The forearm of a palletizing robot hinges at the elbow, carries the elbow's drive and holds the wrist. Origin on the elbow axis y; arm toward −x, z up; mm.
- Reducer on y 90: spigot 154, twelve M8 on 172.
- Motor from −y on y 31: spigot 110, four M8 on 145; beside it, at x −73, the reducer's M8×1 grease plug.
- Wrist axis at x −760: two bearings 62 outside, in a fork 90 wide.
- Wrist and load 437 N; drive peak 1,264 N m.
- Buffers 40 across, M8 studs, 25 kN: feet at −126/68/40 facing down, and −655/68/5 facing up, tilted 41° toward the wrist.
- Stop pin 26 across, 70 deep from y 90 at x −87, z 73; 11 kN.
- −y side: 24 mm socket at x −411; M16 air ports at x −373, z ±15; 6 mm holes for hose clips at x/z −673/0, −623/0, −501/±36 and −252/±46.
- +y side: 28 mm cable hole at x −600, z −12; M6 bracket screws at x −340 and −308, z 48.
- Splashed; 300 a year.

The elbow drive has to lift this part too, so it is a hollow A356 casting with 9 mm walls, 6 mm round the motor. Sand moulds with cores suit 300 a year.

At rest, bending grows from nothing at the wrist to 437 × 0.76 = 332 N m at the elbow; the drive's peak can raise that to 1,264 N m. The beam therefore deepens from about 79 mm to the 190 mm barrel. At the deep end of the larger window its section modulus is about 150,000 mm³, so even the full peak makes only about 8 MPa there. A blow that loads the elbow buffer to its 25 kN bends harder: 25,000 × 0.127 = 3,175 N m, or about 21 MPa, still far below the alloy's yield. It is 82 mm thick, which leaves about 4 mm on each side in the fork.

The barrel takes the motor from one side and the reducer from the other. Its seats and the wrist's bore are cut in one clamping, so the two axes stay parallel. Circlip grooves in the nose hold the bearings apart.

Two tapered windows go through both walls; they support the core and let cables in. The buffers stand on solid blocks on the +y wall, which is 18 mm thick under the one near the wrist. The stop pin has a boss of its own beside the barrel.

The model, in build123d:

```python
"""Forearm."""

import math
from functools import cache
from types import SimpleNamespace as Sizes
from build123d import *

LINK = 760  # elbow axis to wrist axis
FRONT_LEG, FRONT_ANGLE = 200, 135  # the wrist's horn, which the outer buffer meets: from the wrist axis to its pin
DRAFT = 1.2
STOCK = 3
LEAD_IN = 0.8
TIGHT = 0.04
BLEND, EDGE = 4, 3  # inside and outside corners of castings
PITCH = {2: 0.4, 3: 0.5, 4: 0.7, 5: 0.8, 6: 1, 8: 1.25, 10: 1.5, 12: 1.75}
TAP_DRILL = {2: 1.6, 3: 2.5, 4: 3.3, 5: 4.2, 6: 5, 8: 6.8, 10: 8.5, 12: 10.2}
CLEAR = {2: 2.4, 3: 3.4, 4: 4.5, 5: 5.5, 6: 6.6, 8: 9, 10: 11, 12: 13.5}
POINT = 140  # drill point
PLUG_D = 8
PLUG_L = 8
PLUG_DRILL = 7
MARK_W = 3
MARK_HOLE = 6
BIG = Sizes(frame=130, notch=21, flange=14, length=211, spigot_d=110, spigot_l=5, circle=145, screw=8, screw_l=30, shaft_d=22, shaft_l=45,
            stator_d=112, rotor_d=64, stack=(26, 138), brake=(160, 198), bearing=(25, 52, 15), seal=(25, 40, 7), hub_gap=8)
J3 = Sizes(hub=64, race=71, length=64, nose=(76, 6, 21), flange=(95, 21, 40), spigot=(77, 40, 60), seal=(7, 13), bearings=(14, 43), bearing_w=8,
           discs=(23, 33), disc_w=10, pins=40, pin_r=2.8, throw=1.1, cam_r=12, journal_r=7, bore_r=19, disc_bore_r=14,
           cranks=(0, 120, 240), module=1, sun=18, spur=45, gears=(1.5, 10.5),
           bolt=10, bolt_l=40, bolt_r=50, bolt_deep=16.5, bolt_at=[land + k * 20 for land in (60, 180, 300) for k in (-1, 0, 1)], dowel=(35, 180),
           screw=8, screw_r=86, screw_grip=10, screw_l=25, screw_at=range(15, 360, 30), face_ring=(117, 2), grams=(2870, 3530, 210, 590, 180, 12))
SIGNAL_D = 24
SIGNAL_HOLES = 22
AIR_D = 16
STOP_D = 26
STOP_SCREW = (8, 12)
J3_GREASE_R = 73
WINDOW_R = 20
J3_FACE_Y = 130
UPPER_LUG = Sizes(radii=(102, 151), angles=(249, 291), face=57, floor=108, wall=9, butt=0)
J3_STOP = 71
FORE_STOPS = (-26, 96)
BUFFER, BUFFER_Y, ANVIL_Y = Sizes(d=40, pad=30, plate=3, stud=8, stud_l=16), 68, 89
ELBOW_ANVIL, WRIST_ANVIL = Sizes(at=127, deep=36, heel=(80, 140)), Sizes(at=82, deep=38, heel=(62, 78))  # along the face that strikes
NOSE_WALL, NOSE_WALL_X = 18, -620  # the forearm's far wall is that thick under the wrist's anvil
ELBOW_PIN = Sizes(r=113, angle=140, deep=70, length=97, boss=24, screw_y=70)
ELBOW_R, ELBOW_RIM, ELBOW_END, J3_POCKET_D, J3_MOTOR_Y = 95, -42, 90, 178, 31
FORE_T, NOSE_R, FORE_EDGE, FORE_WALL = 82, 39, 6, 9
FORE_WINDOWS = [(-552, -453, 20, 26), (-333, -190, 29, 37)]  # from, to, half heights there
FORE_SIGNAL_X, FORE_AIR, FAR_HOLE_D = -411, [(-373, -15), (-373, 15)], 20
CLIP_BOSSES = [(-673, 0), (-623, 0), (-501, -36), (-501, 36), (-252, -46), (-252, 46)]
CLIP_BOSS_D, CLIP_BOSS_H, CLIP_HOLE_D = 18, 5, 6
FORE_CABLE, CABLE_HOLE_D, J3_DUCT = (-600, -12), 28, (65, -8, 26, 34)  # cable ways
HORN_R = 22
HORN_ROOT_R = 30
TAPER = Sizes(bore=30, od=62, width=17.25, cone=16, cup=14)  # 30206
BIG_CLIP = Sizes(t=2, groove=65, slot=2.15, band=5.5, gap=8)
NOSE_CLIP_Y = 8
BRACKET = Sizes(t=5, bend=5, sides=(-42, 12), length=122, foot=34, corner=5, clips=(29, 112), screws=(-30, 2), screw_z=25, screw_l=16)
FORE_BRACKET = (-310, 23)


def polar(r, degrees, x=0, y=0):
    return x + r * math.cos(math.radians(degrees)), y + r * math.sin(math.radians(degrees))


def near(y, x=0, z=0):
    """The plane at y that faces the motor side; its sketches are drawn in (x, z)."""
    return Plane((x, y, z), x_dir=(1, 0, 0), z_dir=(0, -1, 0))


def far(y, x=0, z=0):
    """The plane at y that faces the reducer side, +y."""
    return Plane((x, y, z), x_dir=(1, 0, 0), z_dir=(0, 1, 0))


def up(z, x=0, y=0):
    return Plane((x, y, z))


def down(z, x=0, y=0):
    return Plane((x, y, z), x_dir=(1, 0, 0), z_dir=(0, 0, -1))


def rear(x, y=0, z=0):
    """The plane at x that faces backward; its sketches are drawn in (y, z)."""
    return Plane((x, y, z), x_dir=(0, 1, 0), z_dir=(1, 0, 0))


def bolt_circle(plane, radius, angles):
    return [Location(plane) * Pos(*polar(radius, a)) for a in angles]


def corners(plane, width, height):
    return [Location(plane) * Pos(i * width / 2, j * height / 2) for i in (-1, 1) for j in (-1, 1)]


def outline(*points):
    """A polygon; a third number rounds that corner."""
    if sum(a[0] * b[1] - a[1] * b[0] for a, b in zip(points, points[1:] + points[:1])) < 0:
        points = points[::-1]
    with BuildSketch() as sketch:
        Polygon(*[p[:2] for p in points], align=None)
        for p in points:
            if len(p) > 2:
                fillet(sketch.vertices().sort_by_distance((*p[:2], 0))[0], p[2])
    return sketch.sketch


def rectangle(x0, x1, y0, y1, r=0):
    return outline(*[(x, y, r) if r else (x, y) for x, y in ((x0, y0), (x1, y0), (x1, y1), (x0, y1))])


def disc(r, x=0, y=0):
    with BuildSketch() as sketch:
        with Locations((x, y)):
            Circle(r)
    return sketch.sketch


def hull(*circles):
    """The outline of a band round circles (x, y, r), given anticlockwise."""
    pairs = list(zip(circles, circles[1:] + circles[:1]))
    normals = [math.degrees(math.atan2(b[1] - a[1], b[0] - a[0]) - math.acos((a[2] - b[2]) / math.dist(a[:2], b[:2]))) for a, b in pairs]
    with BuildSketch() as sketch:
        with BuildLine():
            for (a, b), before, after in zip(pairs, normals[-1:] + normals[:-1], normals):
                CenterArc(a[:2], a[2], before, (after - before) % 360)
                Line(polar(a[2], after, *a[:2]), polar(b[2], after, *b[:2]))
        make_face()
    return sketch.sketch


def turned(profile, plane=Plane.XY):
    """A solid of revolution about the plane's normal."""
    with BuildPart() as part:
        revolve(Plane.XZ * outline(*profile), Axis.Z)
    return part.part if plane is Plane.XY else Location(plane) * part.part


def ring(r0, r1, z0, z1):
    return turned([(r0, z0), (r1, z0), (r1, z1), (r0, z1)])


def drafted(sketch, plane, ahead, behind=0, draft=DRAFT):
    """The sketch drawn out from its plane to both sides, narrowing by the foundry's draft."""
    with BuildPart() as part:
        for amount in (ahead, -behind):
            if amount:
                extrude(plane * sketch, abs(amount), dir=plane.z_dir * math.copysign(1, amount), taper=draft)
    return part.part


def softened(body, radius, sides=(0, -1), axis=Axis.Y):
    """The body with the edges of its first and last face along that axis rounded."""
    with BuildPart() as part:
        add(body)
        fillet([edge for side in sides for edge in part.edges().group_by(axis)[side]], radius)
    return part.part


def blend(radius, where=lambda point: True):
    """Fillets the seams that the last body left."""
    fillet([edge for edge in edges(Select.NEW) if where(edge.center())], radius)


def drill_point(d):
    return d / 2 / math.tan(math.radians(POINT / 2))


def drill_depth(size, depth):
    return depth + 2.5 * PITCH[size]


def tapped_hole(size, depth):
    """A blind thread at each current location, drilled deeper than it is tapped."""
    core, deep = TAP_DRILL[size], drill_depth(size, depth)
    add(turned([(0, 1), (size / 2, 1), (size / 2, -depth), (core / 2, -depth), (core / 2, -deep), (0, -deep - drill_point(core))]), mode=Mode.SUBTRACT)


def bore(d, depth, above=1, lead_in=0):
    """A flat-bottomed hole at each current location; it also clears what stands above the location."""
    mouth = [(d / 2 + lead_in, above), (d / 2 + lead_in, 0), (d / 2, -lead_in)] if lead_in else [(d / 2, above)]
    add(turned([(0, above), *mouth, (d / 2, -depth), (0, -depth)]), mode=Mode.SUBTRACT)


def seat(d, depth):
    """A fitting bore with a lead-in chamfer."""
    bore(d, depth, lead_in=LEAD_IN)


def drilled_hole(d, depth):
    add(turned([(0, 1), (d / 2, 1), (d / 2, -depth), (0, -depth - drill_point(d))]), mode=Mode.SUBTRACT)


def grease_port(depth):
    """The thread of a grease plug and the passage behind it."""
    bore(PLUG_D, PLUG_L + 3)
    drilled_hole(PLUG_DRILL, depth)


def clip_groove(clip, depth):
    add(ring(0, clip.groove / 2, -depth - clip.slot, -depth), mode=Mode.SUBTRACT)


DIAGONALS = (45, 135, 225, 315)


def case_screws(unit, plane):
    return bolt_circle(plane, unit.screw_r, unit.screw_at)


def motor_screws(motor, plane):
    return bolt_circle(plane, motor.circle / 2, DIAGONALS)


def thread_depth(length, grip, size):
    """How deep a hole is tapped for a screw of that length through that grip."""
    return length - grip + 1.6 * PITCH[size]


def case_thread(unit):
    return thread_depth(unit.screw_l, unit.screw_grip, unit.screw)


def case_holes(unit, plane):
    with Locations(case_screws(unit, plane)):
        tapped_hole(unit.screw, case_thread(unit))


def motor_holes(motor, plane):
    with Locations(motor_screws(motor, plane)):
        tapped_hole(motor.screw, thread_depth(motor.screw_l, motor.flange, motor.screw))


def bracket_screws(place):
    """Where a loom bracket's screws enter the wall that it stands on."""
    return [place * Location(far(0, x, BRACKET.screw_z)) for x in BRACKET.screws]


J3_MOTOR_FACE = near(J3_MOTOR_Y)
J3_PORTS = bolt_circle(J3_MOTOR_FACE, J3_GREASE_R, [180])
NOSE_FACE_Y = FORE_T / 2
FORE_SIGNAL = near(-FORE_T / 2, FORE_SIGNAL_X)
FORE_CLIPS = [near(-FORE_T / 2 - CLIP_BOSS_H, *p) for p in CLIP_BOSSES]
AT_FORE_BRACKET, FORE_CABLE_HOLE, FORE_FAR_HOLE = Pos(FORE_BRACKET[0], FORE_T / 2, FORE_BRACKET[1]), far(FORE_T / 2, *FORE_CABLE), far(FORE_T / 2, FORE_SIGNAL_X)
J3_MARK = down(-ELBOW_R, 0, UPPER_LUG.face)
FORE_PORTS = [near(-FORE_T / 2, *p) for p in FORE_AIR]
ELBOW_PIN_AT = polar(ELBOW_PIN.r, ELBOW_PIN.angle)
ELBOW_PIN_FACE, ELBOW_PIN_SCREW = far(ELBOW_END, *ELBOW_PIN_AT), up(ELBOW_PIN_AT[1] + ELBOW_PIN.boss, ELBOW_PIN_AT[0], ELBOW_PIN.screw_y)
BUFFER_L, BUFFER_THREAD = BUFFER.pad + 2 * BUFFER.plate, thread_depth(BUFFER.stud_l, 0, BUFFER.stud)
HORN_EDGE = FRONT_ANGLE + math.degrees(math.asin((HORN_ROOT_R - HORN_R) / FRONT_LEG))
ANVILS = [(ELBOW_ANVIL, 0, UPPER_LUG.angles[0] - J3_STOP, 0), (WRIST_ANVIL, -LINK, HORN_EDGE - FORE_STOPS[1], HORN_ROOT_R)]
BUFFER_SEATS = [Location(near(BUFFER_Y, x)) * Rot(0, 0, angle) * Pos(size.at, -off - BUFFER_L) * Rot(-90 - DRAFT, 0, 0) for size, x, angle, off in ANVILS]


def fore_outline(inset=0):
    return hull((0, 0, ELBOW_R - 1 - inset), (-LINK, 0, NOSE_R + 0.5 - inset))


def fore_window(x0, x1, h0, h1):
    return outline(*[(x, z, WINDOW_R - 2) for x, z in ((x0, -h0), (x1, -h1), (x1, h1), (x0, h0))])


def anvil(size, x, angle, off):
    """A block on the far wall that carries a buffer.."""
    root, half = FORE_T / 2 - 1, BUFFER.d / 2 + 6
    face = (BUFFER_Y - root) * math.tan(math.radians(DRAFT)) - off - BUFFER_L
    plan = outline((min(size.at - half, size.heel[0]), face, 4), (size.at + half, face, 4), (size.at + half - 6, face - 12, 6), *[(u, face - size.deep, 6) for u in size.heel[::-1]])
    return softened(drafted(Rot(0, 0, angle) * plan, near(root, x), 0, ANVIL_Y - root), 1, [-1])


@cache
def forearm_skin():
    """The tapered beam, the elbow barrel, the bosses for hose clips, the anvils of the buffers and the boss of the stop pin."""
    with BuildPart() as skin:
        add(softened(drafted(fore_outline(), near(0), FORE_T / 2, FORE_T / 2), FORE_EDGE))
        add(drafted(disc(ELBOW_R + 1.2), near(0), -ELBOW_RIM, ELBOW_END + STOCK))
        blend(BLEND)
        for p in CLIP_BOSSES:
            add(softened(drafted(disc(CLIP_BOSS_D / 2 + 0.5), near(1 - FORE_T / 2, *p), CLIP_BOSS_H + 1, draft=8), 1.5, [0]))
            blend(2)
        add(drafted(disc(ELBOW_PIN.boss + 1.5, *ELBOW_PIN_AT), near(0), 12, ELBOW_END + STOCK))
        for sizes in ANVILS:
            add(anvil(*sizes))
        blend(2)
    return skin.part


@cache
def forearm_room(past=6):
    """The hollow of the beam with its windows through both walls."""
    half = FORE_T / 2 - FORE_WALL
    with BuildPart() as room:
        with BuildSketch(near(0)) as plan:
            add(fore_outline(FORE_WALL))
            add(rectangle(NOSE_R + FORE_WALL - LINK, -40, -100, 100), mode=Mode.INTERSECT)
            Circle(ELBOW_R + 4, mode=Mode.SUBTRACT)
            fillet(plan.vertices(), 8)
        extrude(amount=half, both=True)
        fillet(room.edges().group_by(Axis.Y)[0] + room.edges().group_by(Axis.Y)[-1], 4)
        add(softened(drafted(disc(ELBOW_PIN.boss, *ELBOW_PIN_AT), near(half + 1), half + 1 - ELBOW_END + ELBOW_PIN.deep + 8), EDGE, [0]), mode=Mode.SUBTRACT)
        thick = outline((-LINK, half + 1), (-LINK, FORE_T / 2 - NOSE_WALL), (NOSE_WALL_X - 12, FORE_T / 2 - NOSE_WALL), (NOSE_WALL_X + 1, half + 1))
        extrude(thick, ELBOW_R, both=True, mode=Mode.SUBTRACT)
        for sizes in FORE_WINDOWS:
            extrude(near(0) * fore_window(*sizes), FORE_T / 2 + past, both=True)
    return room.part


@cache
def elbow_room(past=6):
    """The J3 motor's pocket, the reducer's room and the cable way from the beam."""
    pocket_r, hole_r, room_r = J3_POCKET_D / 2 - STOCK, BIG.spigot_d / 2 - STOCK, J3.spigot[0] - STOCK + 1
    face, floor, end = J3_MOTOR_Y - STOCK, J3_FACE_Y - J3.length - 8, ELBOW_END + STOCK + past
    z, y, height, width = J3_DUCT
    with BuildPart() as room:
        add(turned([(0, ELBOW_RIM - past), (pocket_r, ELBOW_RIM - past), (pocket_r, face, 3), (hole_r, face), (hole_r, floor - 4, 3), (room_r, floor, 4), (room_r, end), (0, end)], far(0)))
        extrude(rear(-ELBOW_R - 10) * rectangle(y - width / 2, y + width / 2, z - height / 2, z + height / 2, 6), ELBOW_R - 20)
    return room.part


@cache
def nose_room(past=6):
    return Location(near(0, -LINK)) * ring(0, TAPER.od / 2 - STOCK, -FORE_T / 2 - past, FORE_T / 2 + past)


@cache
def make_forearm():
    with BuildPart() as arm:
        add(forearm_skin())
        for hollow in (forearm_room(), elbow_room(), nose_room()):
            add(hollow, mode=Mode.SUBTRACT)
        split(bisect_by=near(ELBOW_END))
        with Locations(far(ELBOW_END)):
            seat(2 * J3.spigot[0], J3.spigot[2] - J3.spigot[1] + 2)
        case_holes(J3, far(ELBOW_END))
        with Locations(J3_MOTOR_FACE):
            bore(J3_POCKET_D, 0, above=J3_MOTOR_Y - ELBOW_RIM + 1)
            seat(BIG.spigot_d, 28)
        motor_holes(BIG, J3_MOTOR_FACE)
        with Locations(J3_PORTS):
            grease_port(34)
        for face in (near(-NOSE_FACE_Y, -LINK), far(NOSE_FACE_Y, -LINK)):
            with Locations(face):
                seat(TAPER.od - TIGHT, NOSE_FACE_Y)
                clip_groove(BIG_CLIP, NOSE_FACE_Y - NOSE_CLIP_Y - BIG_CLIP.t)
        with Locations(FORE_CLIPS):
            bore(CLIP_HOLE_D, CLIP_BOSS_H + FORE_T + 1)
        with Locations(FORE_SIGNAL):
            bore(SIGNAL_D, FORE_WALL + 1)
        with Locations(FORE_CABLE_HOLE):
            bore(CABLE_HOLE_D, FORE_WALL + 1)
        with Locations(J3_MARK):
            drilled_hole(MARK_W, MARK_HOLE)
        with Locations(corners(FORE_SIGNAL, SIGNAL_HOLES, SIGNAL_HOLES)):
            bore(CLEAR[3], FORE_WALL + 1)
        with Locations(FORE_FAR_HOLE):
            bore(FAR_HOLE_D, FORE_WALL + 1)
        with Locations(bracket_screws(AT_FORE_BRACKET)):
            bore(6, FORE_WALL + 1)
        with Locations(BUFFER_SEATS):
            tapped_hole(BUFFER.stud, BUFFER_THREAD)
        with Locations(ELBOW_PIN_FACE):
            seat(STOP_D, ELBOW_PIN.deep)
        with Locations(ELBOW_PIN_SCREW):
            bore(STOP_SCREW[0], ELBOW_PIN.boss - 6)
        with Locations(FORE_PORTS):
            bore(AIR_D, FORE_WALL + 1)
    return arm.part


result = make_forearm()
```
